Wanted: a two-blade propeller that turns anticlockwise seen from above and lifts at least 11.5 g in hover and about 16 g at 27,000 rpm, on a motor giving 0.83 mN m there. Taking the ground under the rotor axis as datum, in mm, it goes by hand onto a plain 1.0 shaft that ends at z 22.8, above a motor cap whose top is at z 18.9; the body's corners below reach about z 19.8, and nothing may stand above z 30. When the craft is folded, a neighbour's parallel blades lie with their centreline 8.2 away and their hub 10.9 further along, the canopy reaches about z 22.3 under the trailing edge of a front propeller's inner blade, 15.5 out from its axis, and the span must stay under 60. It will strike walls and furniture, and 400,000 are needed a year.

Striking furniture rules out a brittle plastic, so this is moulded in PA6.

The span is 46.4 mm. Seen from above, the chord grows to 8.3 mm at 14 mm radius and then narrows, so the wide part of one folded blade lies beside the narrow root of its neighbour. The blade angle falls from about 28° near the hub to 8° near the tip, as the blade's speed rises. Thickness is 0.8 mm, with 0.5 mm edges that still fill in the mould.

The canopy sets the height of the blades. When the craft is folded, the underside of a front propeller's trailing edge is at z 22.6 at 15.5 mm radius and the canopy at z 22.3, a gap of about 0.3 mm. Blades 0.5 mm lower would cut about 0.2 mm into the canopy. The clockwise propeller's designer is asked to raise its blades by 0.5 mm, to the same heights.

At 27,000 rpm one blade pulls with 0.11 g x 12.5 mm x (2,830 rad/s)² = 11 N. Over 3.4 mm² at the root that is about 3 MPa, which is low for nylon.

The hub has a 0.96 mm bore for the 1.0 mm shaft, 3.6 mm deep, with a floor that sets the height. This is a tight press, about 4 % of the diameter, so cracking and grip over time are to be tested.

The model, in build123d:

```python
"""Propeller CCW."""

import math
from build123d import *

ROUND_DRAFT = 1
MOTOR_SEAT = 1.3
MARK_D, MARK_H = 0.9, 0.2  # a dot under each blade marks the clockwise propeller; this one has none
MOTOR_L = 16.5
MOTOR_E = 5
MOTOR_TOP = MOTOR_SEAT + MOTOR_L
HUB_R, HUB_BOTTOM, HUB_TOP, HUB_BORE = 1.9, 19.2, 26.5, 0.96
SHAFT_END, HUB_FLOOR = MOTOR_TOP + MOTOR_E, 0.8  # a floor in the hub's bore stops it on the shaft
BLADE = [(0.2, 1.5, 25.3, -1.8, 22.8), (2.5, 2.2, 25.3, -2.7, 22.7), (5, 2.8, 25.2, -3.4, 22.6), (8, 3.35, 25.2, -3.95, 22.5), (11, 3.75, 25.1, -4.3, 22.55),
         (14, 3.9, 24.95, -4.4, 22.7), (17, 3.8, 24.75, -4.3, 23), (19, 3.45, 24.6, -3.95, 23.3), (20.8, 2.85, 24.5, -3.3, 23.65), (22, 2.1, 24.45, -2.55, 23.95),
         (22.8, 1.25, 24.4, -1.7, 24.15), (23.2, 0.35, 24.35, -0.8, 24.25)]  # high enough to clear the canopy of the folded craft
BLADE_T, BLADE_LAND, BLADE_CAMBER = 0.8, 0.5, 0.07  # the edges keep a land that fills
ON_BASE = (Align.CENTER, Align.CENTER, Align.MIN)


def tan(degrees):
    return math.tan(math.radians(degrees))


def pin(x, y, d, z0, z1, draft=ROUND_DRAFT):
    """A boss or a cored hole: d across at z1, wider toward z0 by its draft."""
    with BuildPart() as cone:
        with Locations(Plane((x, y, z0), z_dir=(0, 0, z1 - z0))):
            Cone(d / 2 + abs(z1 - z0) * tan(draft), d / 2, abs(z1 - z0), align=ON_BASE)
    return cone.part


def blade_section(row, hand):
    """A cambered section with a small land at each edge."""
    radius, lead, lead_z, trail, trail_z = row
    chord = lead - trail
    middle = (lead_z + trail_z) / 2 + BLADE_CAMBER * chord
    thick, land = min(BLADE_T, BLADE_LAND + 0.09 * chord) / 2, BLADE_LAND / 2
    with BuildSketch(Plane.YZ.offset(radius)) as section:
        with BuildLine():
            upper = ThreePointArc((-hand * lead, lead_z + land), (-hand * (lead + trail) / 2, middle + thick), (-hand * trail, trail_z + land))
            lower = ThreePointArc((-hand * trail, trail_z - land), (-hand * (lead + trail) / 2, middle - thick), (-hand * lead, lead_z - land))
            Line(upper @ 1, lower @ 0)
            Line(lower @ 1, upper @ 0)
        make_face()
    return section.sketch


hand = -1

with BuildPart() as screw:
    blade = loft([blade_section(row, hand) for row in BLADE])
    add(blade.rotate(Axis.Z, 180))
    with BuildSketch(Plane.XZ):
        with BuildLine():
            side = Polyline((0.6, HUB_TOP), (0, HUB_TOP), (0, HUB_BOTTOM), (HUB_R - 0.35, HUB_BOTTOM), (HUB_R - 0.05, HUB_BOTTOM + 0.3), (HUB_R, 22.3), (HUB_R, HUB_TOP - 1.45))
            TangentArc(side @ 1, side @ 0, tangent=(0, 1))
        make_face()
    revolve(axis=Axis.Z)
    with Locations(Plane((0, 0, HUB_BOTTOM), z_dir=(0, 0, -1))):
        CounterSinkHole(HUB_BORE / 2, HUB_BORE / 2 + 0.2, SHAFT_END - HUB_BOTTOM, 60)  # presses onto the 1 mm motor shaft
    with Locations((0, 0, SHAFT_END + HUB_FLOOR)):
        Cylinder(HUB_BORE / 2, HUB_TOP - SHAFT_END, align=ON_BASE, mode=Mode.SUBTRACT)
    if hand > 0:
        radius, lead, lead_z, trail, trail_z = BLADE[2]
        middle = (lead_z + trail_z) / 2 + BLADE_CAMBER * (lead - trail)
        add([pin(way * radius, -way * (lead + trail) / 2, MARK_D, middle, middle - BLADE_T / 2 - MARK_H, 10) for way in (1, -1)])

result = screw.part
```
